One block a side carries the tilting propeller arm in a drone's nose. The datum is the tilt axis, at the plane where the servo's ears bolt on; distances are mm outboard from there, unless I say up or down.

Two 6802 bearings, 15 × 24 × 5, stand at 1 to 6 and 29 to 34. The body offers a round seat of 30.3 from 28 to 34, and two faces 6 below the axis with vertical M3 threads, 3.5 outboard and 24 fore and aft.

A standard servo, case 40.4 × 20, bolts on from inboard with four M3 on 49.5 × 10. Its middle is 46.1 below the axis, and its lead has to pass as the case goes in. Two 3 mm spring pins, 16.5 from the axis and 67° either side of straight up, stop the travel.

The propeller pulls 37 N at 318 outboard. The servo can reach 3.2 N m. 80 a year.

37 N acts 286 mm beyond the outer bearing, and the bearings are 28 mm apart. So the inner one sees about 380 N and the outer about 416 N. Both seats must be in line, and that decides the process: milled from 6061-T6, with one 24 mm bore from the outer end for both bearings. It stops at a 1 mm lip, 21 mm inside, that holds the inner one.

The barrel is 30 mm outside, which leaves a 3 mm wall, and its end is the pilot in the body's seat. The outer bearing sits inside that seat, so its load goes almost straight into the body.

A 7 mm flange carries the rest. Ears 16 mm high stand on the two faces, with the screws down through them. Below, a window takes the servo with 0.5 mm a side and has a notch at each end for its lead. The servo's screws get threads in the flange, and the stop pins are pressed into it.

CAD program (OpenSCAD, mm):

```openscad
// Tilt block. The origin is the datum; z runs outboard and x down.

$fn = 96;

BLOCK_L = 34;
BLOCK_D = 30;
BLOCK_LIP = 21;
FLANGE_T = 7;
EAR_Y = 24;
EAR_DROP = 6;
EAR_H = 16;
TILT_BEARING = [15, 24, 5];
TILT_BEARING_ZS = [1, 29];
MODULE = 1;
TEETH = 36;
CENTRES = MODULE * TEETH;
STOP_R = 16.5;
STOP_ANGLE = 67;
SERVO_CASE = [40.4, 20, 36.7];
SERVO_AXIS = 10.1;
SERVO_HOLES = [49.5, 10];
SERVO_NOTCH = [3.5, 4.4];  // the servo's lead passes here as the case goes in
FILLET = 4.2;
eps = 0.01;

SERVO_MIDDLE = CENTRES - SERVO_AXIS + SERVO_CASE[0] / 2;

function polar(r, angle) = [r * cos(angle), r * sin(angle)];

function corners(w, h) = [for (x = [1, -1], y = [-1, 1]) [x * w / 2, y * h / 2]];

function servo_screws() = [for (c = corners(SERVO_HOLES[0], SERVO_HOLES[1])) [SERVO_MIDDLE, 0] + c];

function stop_pins() = [for (s = [1, -1]) polar(STOP_R, 180 + s * STOP_ANGLE)];

// The servo's arm, with its far corners rounded.
module servo_arm() {
    l = SERVO_MIDDLE + SERVO_HOLES[0] / 2 + 4;
    w = SERVO_CASE[1] + 9;
    hull() {
        translate([0, -w / 2]) square([l / 2, w]);
        for (s = [1, -1])
            translate([l - FILLET, s * (w / 2 - FILLET)]) circle(FILLET);
    }
}

module block_outline() {
    // fillets the inner corners
    offset(r = -FILLET) offset(delta = FILLET) {
        circle(d = BLOCK_D);
        translate([EAR_DROP - EAR_H / 2, 0])
            square([EAR_H, 2 * EAR_Y + 8], center = true);
        servo_arm();
    }
}

module servo_window() {
    r = 2.2;
    slot = SERVO_CASE[0] + 1 + 2 * SERVO_NOTCH[0];
    translate([SERVO_MIDDLE, 0]) {
        hull()
            for (c = corners(SERVO_CASE[0] + 1 - 2 * r, SERVO_CASE[1] + 1 - 2 * r))
                translate(c) circle(r);
        hull()
            for (s = [1, -1])
                translate([s * (slot - SERVO_NOTCH[1]) / 2, 0]) circle(d = SERVO_NOTCH[1]);
    }
}

module barrel() {
    r = BLOCK_D / 2;
    c = 0.5;
    rotate_extrude()
        polygon([[0, 0], [r, 0], [r, BLOCK_L - c], [r - c, BLOCK_L], [0, BLOCK_L]]);
}

// both 6802 seats
module bearing_seats() {
    seat = TILT_BEARING[1] / 2;
    lip = TILT_BEARING_ZS[0];
    rotate_extrude()
        polygon([
            [0, -eps], [BLOCK_LIP / 2, -eps], [BLOCK_LIP / 2, lip], [seat, lip],
            [seat, BLOCK_L - 0.4], [seat + 0.4 + eps, BLOCK_L + eps], [0, BLOCK_L + eps]
        ]);
}

difference() {
    union() {
        linear_extrude(FLANGE_T) block_outline();
        barrel();
    }
    bearing_seats();
    translate([0, 0, -eps])
        linear_extrude(FLANGE_T + 2 * eps) {
            servo_window();
            for (p = concat(servo_screws(), stop_pins()))
                translate(p) circle(1.5);
        }
    for (y = [EAR_Y, -EAR_Y])
        translate([-20, y, FLANGE_T / 2])
            rotate([0, 90, 0]) cylinder(h = 40, d = 3.4);
}
```
